Eight spring wires in an RJ45 jack have to stand firmly on a circuit board, during soldering and whenever a plug presses on them with up to 2 N each. Design the piece that holds them.

Coordinates: x back from the jack's face, y from mid-plane, z up from its underside.
- Board: top z 5.4, 0.8 thick, front edge x 6.3. It has two 1.2 holes at x 7.8, y ±4.7.
- Wires: 0.45 wide, 0.55 deep, pitch 1.02, outermost at y ±3.57. Their legs rise rearward at 23°, underside z 5.81 at x 6.8, then bend down into the board with an inside radius of 1, alternately at x 9.5 and x 11.3.
- Housing: walls 12.5 apart, which should centre the board sideways. Ledges at the sides leave room up to z 7.27.
- Terminal block: its front wall stands behind the wires, at x 11.9.

The tails are soldered with the piece in place. V-0. Quantity: 2,000,000 a year.

Soldering heat next to the plastic rules out ABS, so this is a PBT-GF30 V0 injection moulding. It is a low block with every groove open at the top, which lets the mould part at the board's face and the wires go in from above.

- Each groove is 0.43 wide, so it pinches a 0.45 wire by 0.02 and holds it until it is soldered.
- The groove's floor slopes at 23° under the leg and backs it when the plug presses. It ends in a slot for the tail.
- The block is 12.4 wide between walls 12.5 apart, so it centres the board. Its top at z 7.2 slides under the ledges, and its front edges are chamfered 0.4 to enter.
- It runs from x 6.8 to 11.6, which covers both rows of tails and clears the wall behind.
- Two pegs of 1.26 press into the 1.2 holes. They are 0.7 long and stay inside the board.

CAD program (CadQuery, mm):

```python
"""Contact carrier."""

from math import cos, radians, sin, tan
import cadquery as cq

PLAY = 0.1
LAND = 0.4
JACK_Z = 8.3
GUIDE = 1
BOARD_Z = 4.6
BOARD_T = 0.8
BOARD_TOP = BOARD_Z + BOARD_T
POST_Y = 4.7
PEG_D = 1.2
PEG_X = 7.8
TIGHT = 0.06
PINS = 8
PITCH = 1.02
WIRE = 0.55
WIRE_W = 0.45  # RJ45 contact width to IEC 60603-7, 0.45 to 0.5 with its plating: it runs free in the plug's slots
BEND_R, BEND_X, BEND_Z = 1 + WIRE / 2, 3.05, 5.9
ARM_ANGLE = 23
SHORT_X = 9.5
LONG_X = 11.3
CARRIER_X, CARRIER_END, CARRIER_W, GROOVE_W = 6.8, 11.6, 12.4, WIRE_W - 0.02  # the grooves pinch the legs
RAKE = radians(ARM_ANGLE)
TAIL_AT = {pin: (SHORT_X if pin % 2 else LONG_X, (pin - (PINS + 1) / 2) * PITCH) for pin in range(1, PINS + 1)}
PEG_AT = [(PEG_X, side * POST_Y) for side in (-1, 1)]


def under_leg(x):
    """The height of a contact leg's underside."""
    return BEND_Z - (BEND_R + WIRE / 2) / cos(RAKE) + (x - BEND_X) * tan(RAKE)


top = JACK_Z - GUIDE - PLAY
carrier = (
    cq.Workplane("XY", origin=(CARRIER_X, 0, BOARD_TOP))
    .box(CARRIER_END - CARRIER_X, CARRIER_W, top - BOARD_TOP, centered=(False, True, False))
    .faces("<X").edges("not <Z").chamfer(LAND)
)

# A groove for each leg, which ends in a slot for its tail
for x, y in TAIL_AT.values():
    knee, end = x - BEND_R * (1 + sin(RAKE)), x + WIRE
    groove = (
        cq.Workplane("XZ", origin=(0, y, 0))
        .polyline([(CARRIER_X, JACK_Z), (CARRIER_X, under_leg(CARRIER_X)), (knee, under_leg(knee)),
                   (x - WIRE - LAND, under_leg(knee)), (x - WIRE, BOARD_TOP), (end, BOARD_TOP), (end, JACK_Z)])
        .close()
        .extrude(GROOVE_W / 2, both=True)
    )
    carrier = carrier.cut(groove)

# Pegs
pegs = (
    cq.Workplane("XY", origin=(0, 0, BOARD_TOP))
    .pushPoints(PEG_AT)
    .circle((PEG_D + TIGHT) / 2)
    .extrude(PLAY - BOARD_T)
)
carrier = carrier.union(pegs).faces("<Z").edges().chamfer(PLAY)

result = carrier
```
